- Foot of a ring guard that keeps knocks off an acoustic transponder on top of an underwater vehicle.
- Datum: transponder axis, and the holder's top face as z 0.
- Below: a plastic holder, 99 mm across, with an 8 mm flange. Four M4 x 12 screws come up through it on radius 41, at 45° to the posts.
- Above: two 7 mm posts of 316 steel stand on radius 44, opposite each other. They carry a ring at z 41.
- Through the middle: the transponder, 30 mm across, rises to z 24 and needs open water round it.
- Loads are bumps against hulls and hands, never lifting.
- Always in salt water or spray. 40 are needed each year.

The steel posts can be welded, but the plastic below needs screws, so I put a flat ring of the same 316 between them. It is laser cut, then drilled and tapped in a jig.

The screws come from below and pass 8 mm of flange, which leaves 4 mm of their length. The ring is therefore 4 mm thick and threaded itself: nearly six turns of M4, with no nuts on top.

Its outside matches the holder at 99 mm, so no edge stands out to catch a line. The posts reach out to radius 47.5, which leaves 2 mm for the weld. The bore is 66 mm. It keeps 18 mm of open water round the transponder and still leaves a band 16.5 mm wide for posts and threads. The finished guard is powder coated black after welding.

The model, in CadQuery:

```python
"""Guard base."""

import cadquery as cq

HOLDER_D = 99
GUARD_BASE_T = 4
GUARD_BASE_BORE = 66
GUARD_SCREW_R = 41


result = (
    cq.Workplane("XY")
    .circle(HOLDER_D / 2)
    .circle(GUARD_BASE_BORE / 2)
    .extrude(GUARD_BASE_T)
    .faces(">Z")
    .workplane(origin=(0, 0, GUARD_BASE_T))
    .polarArray(GUARD_SCREW_R, 45, 360, 4)
    .hole(4)
)
```
